Three gas connections of a circuit breaker meet at one manifold on the front of its control panel: the pipe from the poles, a pressure monitor and a filling point. The pipe's M14 x 1.5 union comes through a 26 mm hole in the panel, on whose centre line two M6 screws pass at 26 mm to either side; the monitor's G1/2 valve (30 mm hexagon, 14 mm of thread) stands upright above, its axis 37 mm in front of the panel, and the M14 x 1.5 filling coupling (27 mm hexagon, 12 mm of thread) points to the right. SF6 at 0.5 MPa must not leak over decades, the monitor weighs 1.6 kg, the closed door leaves 84 mm in front of the panel, and the yearly need is 300.

Each pipe joint is a place to leak, so I drill all the passages in one solid block of 6061-T6. A casting could be porous.

The block is 70 mm wide, 44.45 mm high and 60 mm deep, milled from bar. The depth lets the monitor's 30 mm hexagon sit wholly on the top face, 37 mm from the panel, and leaves 24 mm to the door.

A 7 mm bore runs forward from the pipe's thread and opens into the monitor's thread. A 6 mm bore leads from there to the filling thread at the right. All passages are straight and start from a threaded mouth, so no drilling has to be plugged afterwards.

The G1/2 thread is 20 mm deep and the M14 threads are 15 mm, each more than its fitting needs. The two M6 holes in the back are blind and stay clear of the gas.

The part in OpenSCAD (millimetres):

```openscad
// Valve block. The pipe enters from behind; the monitor stands on top, the fill coupling at the right.
// The origin is on the panel's face, in the middle of the pipe's hole; x points right, y up and z forward.

$fn = 96;
eps = 0.01;

PITCH = [[4, 0.7], [5, 0.8], [6, 1], [8, 1.25], [10, 1.5], [12, 1.75], [16, 2], [24, 3]];  // ISO 261 coarse threads
FINE = 1.5;
CASE_THREAD_L = 15;
GAS_THREAD = 14;
DIAL_Y = -790;
FASCIA_Y = -725;
VALVE_BLOCK = [70, 44.45, 60];
VALVE_BLOCK_SCREWS = [[-26, 0], [26, 0]];
STEM_Y = DIAL_Y + 28;
STEM_THREAD = [20.955, 1.814];  // ISO 228 G1/2 for the monitor
FILL_PORT = 6;

width = VALVE_BLOCK[0];
height = VALVE_BLOCK[1];
deep = VALVE_BLOCK[2];
stem = FASCIA_Y - STEM_Y;

// Diameter and depth of the drill before a tap.
function core_hole(d, depth, pitch) = [
    d < 15 ? round(10 * (d - pitch)) / 10 : round(2 * (d - pitch)) / 2,
    depth + 2.5 * pitch
];

// Round holes that open at z0 and end at z1.
module holes(d, z0, z1, places = [[0, 0]]) {
    for (p = places)
        translate([p[0], p[1], z1 > z0 ? z0 - eps : z1])
            cylinder(d = d, h = abs(z1 - z0) + eps);
}

// Blind threads from z0 to z1.
module tapped(d, z0, z1, pitch, places = [[0, 0]]) {
    core = core_hole(d, abs(z1 - z0), pitch);
    holes(core[0], z0, z1 > z0 ? z0 + core[1] : z0 - core[1], places);
    holes(d, z0, z1, places);
}

difference() {
    translate([-width / 2, -height / 2, 0])
        cube([width, height, deep]);

    tapped(GAS_THREAD, 0, CASE_THREAD_L, FINE);
    holes(7, 0, stem);

    rotate([90, 0, 0])
        tapped(STEM_THREAD[0], -height / 2, 20 - height / 2, STEM_THREAD[1], [[0, stem]]);

    rotate([90, 0, 90]) {
        tapped(GAS_THREAD, width / 2, width / 2 - CASE_THREAD_L, FINE, [[0, stem]]);
        holes(FILL_PORT, width / 2, 0, [[0, stem]]);
    }

    tapped(6, 0, 14, lookup(6, PITCH), VALVE_BLOCK_SCREWS);
}
```
